- Catches ash and small embers under the fire of a V-shaped grill, and is lifted out to be emptied; 30,000 a year.
- Datum: the table and the grill's centre.
- It sits between two walls that lean out 32° from upright, inner faces 55 mm from the centre plane at 117 mm height and 84 mm at 163 mm. Nothing else carries it.
- Above it is a slotted plate, underside at 163 mm. Its slots cover 359 mm lengthwise and 76 mm across.
- Air for the fire comes from below and must pass the tray.
- It goes in and out from above, between two ledges 404 mm apart.
- Holds the ash of 1 kg of charcoal, with room to spare.
- Hot, then wet. Its weight counts, as the grill is carried.

Two demands pull against each other: the tray should reach well past the slots, yet leave air a way up along the walls. I let only the closed ends touch the walls. They are cut to the slope and wedge in place, while the sides keep 7 mm clear along the whole length.

The length is 401 mm, the most that passes the ledges with 1.5 mm at each end. That reaches 21 mm past the slots lengthwise, and the tops of the sides reach about 23 mm past them crosswise. Floor and sides hold about 1 litre.

It carries only ash, so 0.5 mm sheet is enough and saves weight; the folded sides and ends stiffen it. Each end has a turned-in grip, 60 mm wide, to lift it by.

It is 304, blanked in one stroke and folded on a brake. The corners stay open by 0.3 mm, so they need no welding.

The model, in FreeCAD:

```python
"""Ash tray. It hangs close under the slots; the air passes its sides.

The origin is the middle of the floor's underside, 117 mm over the table; x runs across the grill, y along it and z up.
"""

import FreeCAD as App
import Part
from FreeCAD import Vector
from math import cos, degrees, dist, radians, sin, tan

LEAN = 32
TIGHT_R = 0.8  # inside bend radius
HINGE_H = 44  # over the table: the axis on which the two walls hinge
INNER = 8.2  # half the room between the walls when they are folded shut
TRAY_H, TRAY_L, TRAY_SIDE, TRAY_END, TRAY_GAP, TRAY_T = 117, 401, 28, 29, 7, 0.5
PAN_GRIP_W, PAN_GRIP_L, PAN_SEAM = 60, 10, 0.3
SIN, COS = (f(radians(LEAN)) for f in (sin, cos))
X, Y, Z = Vector(1, 0, 0), Vector(0, 1, 0), Vector(0, 0, 1)


def slope(height, z):
    """The wall's y, up its slope from the hinge, at which its plane z reaches a height over the table."""
    return (height - HINGE_H + z * SIN) / COS


def across(y, z):
    """A point of the wall in end view: distance from the centre plane, and height."""
    return y * SIN + z * COS, HINGE_H + y * COS - z * SIN


def half_width(height, z=INNER):
    """How far the wall's plane z is from the centre plane at a height."""
    return across(slope(height, z), z)[0]


def setback(angle, t, radius):
    """From the corner of a bend's middle line to the start of its radius."""
    return (radius + t / 2) * tan(radians(abs(angle) / 2))


def mirrored(half):
    """A whole outline from its +x half."""
    return half + [(-x, *rest) for x, *rest in reversed(half)]


def run(start, *stretches):
    """The corners of a line, from its start and the heading and length of each stretch."""
    corners = [start]
    for heading, length in stretches:
        x, y = corners[-1]
        corners.append((x + length * cos(radians(heading)), y + length * sin(radians(heading))))
    return corners


def pan(height, length, side, end, gap, t):
    """A pan in the V: the lines of floor and side, of an end's root and of its grip, and that end's half outline."""
    x, y, knee = half_width(height + t / 2, INNER - gap - t / 2), (length - t) / 2, t + TIGHT_R + PAN_SEAM
    side_line = [(0, t / 2), *run((x, t / 2), (90 - LEAN, side))]
    end_line = [(length / 2 - knee, t / 2), (y, t / 2), (y, knee)]
    grip_line = [(y, end), (y, end + knee), (y - PAN_GRIP_L, end + knee)]
    outline = [(x - setback(90 - LEAN, t, TIGHT_R) - PAN_SEAM, knee), (half_width(height + knee), knee, 0.5), (half_width(height + end), end, 2)]
    return side_line, end_line, grip_line, outline, t


TRAY = pan(TRAY_H, TRAY_L, TRAY_SIDE, TRAY_END, TRAY_GAP, TRAY_T)


def section(axis, line, t, radius):
    """Bent sheet seen edge-on, from the corners of its middle line, which turns left once."""
    start, corner, end = (axis * a + Z * z for a, z in line)
    u, v = (corner - start).normalize(), (end - corner).normalize()
    normal = u.cross(v).normalize()
    m, n = (normal.cross(d) * (t / 2) for d in (u, v))
    back = setback(degrees(u.getAngle(v)), t, radius)
    p, q = corner - u * back, corner + v * back
    centre = p + normal.cross(u) * (radius + t / 2)
    middle = (corner - centre).normalize()
    outer = [start - m, p - m, q - n, end - n]
    inner = [end + n, q + n, p + m, start + m]
    edges = [
        Part.LineSegment(outer[0], outer[1]),
        Part.Arc(outer[1], centre + middle * (radius + t), outer[2]),
        Part.LineSegment(outer[2], outer[3]),
        Part.LineSegment(outer[3], inner[0]),
        Part.LineSegment(inner[0], inner[1]),
        Part.Arc(inner[1], centre + middle * radius, inner[2]),
        Part.LineSegment(inner[2], inner[3]),
        Part.LineSegment(inner[3], outer[0]),
    ]
    return Part.Face(Part.Wire([edge.toShape() for edge in edges]))


def rounded(shape, radius, x, y, z):
    """The shape with a fillet on the two edges whose middles are at x and -x."""
    middles = Vector(x, y, z), Vector(-x, y, z)
    edges = [e for e in shape.Edges if min(e.CenterOfMass.distanceToPoint(m) for m in middles) < 1e-4]
    return shape.makeFillet(radius, edges)


def make_pan(side_line, end_line, grip_line, outline, t):
    """A floor along y with slanted sides. Its ends close them, stand on both walls and carry the grips."""
    floor, inside = end_line[0][0], end_line[1][0] - t / 2
    side = run(side_line[1], (90 - LEAN, setback(90 - LEAN, t, TIGHT_R) + PAN_SEAM))[1]
    (root, _), (*low, low_r), (*high, high_r) = outline

    side_sheet = Part.makeBox(dist(side, side_line[2]), inside - PAN_SEAM - floor, t, Vector(0, floor, -t / 2))
    side_sheet = side_sheet.rotated(Vector(), Y, LEAN - 90).translated(Vector(side[0], 0, side[1]))

    corners = [Vector(x, inside, z) for x, z in mirrored([tuple(low), tuple(high)])]
    end_sheet = Part.Face(Part.makePolygon(corners + corners[:1])).extrude(Y * t)
    end_sheet = rounded(end_sheet, low_r, low[0], inside + t / 2, low[1])
    end_sheet = rounded(end_sheet, high_r, high[0], inside + t / 2, high[1])

    grip = section(Y, grip_line, t, TIGHT_R).translated(X * (-PAN_GRIP_W / 2)).extrude(X * PAN_GRIP_W)
    grip = rounded(grip, 3, PAN_GRIP_W / 2, *grip_line[2])

    floor_sheet = section(X, side_line, t, TIGHT_R).extrude(Y * floor)
    end_root = section(Y, end_line, t, TIGHT_R).extrude(X * root)
    quarter = floor_sheet.fuse([side_sheet, end_root])
    half = quarter.fuse([quarter.mirror(Vector(), X), end_sheet, grip])
    return half.fuse(half.mirror(Vector(), Y)).removeSplitter()


result = make_pan(*TRAY)
Part.show(result)
```
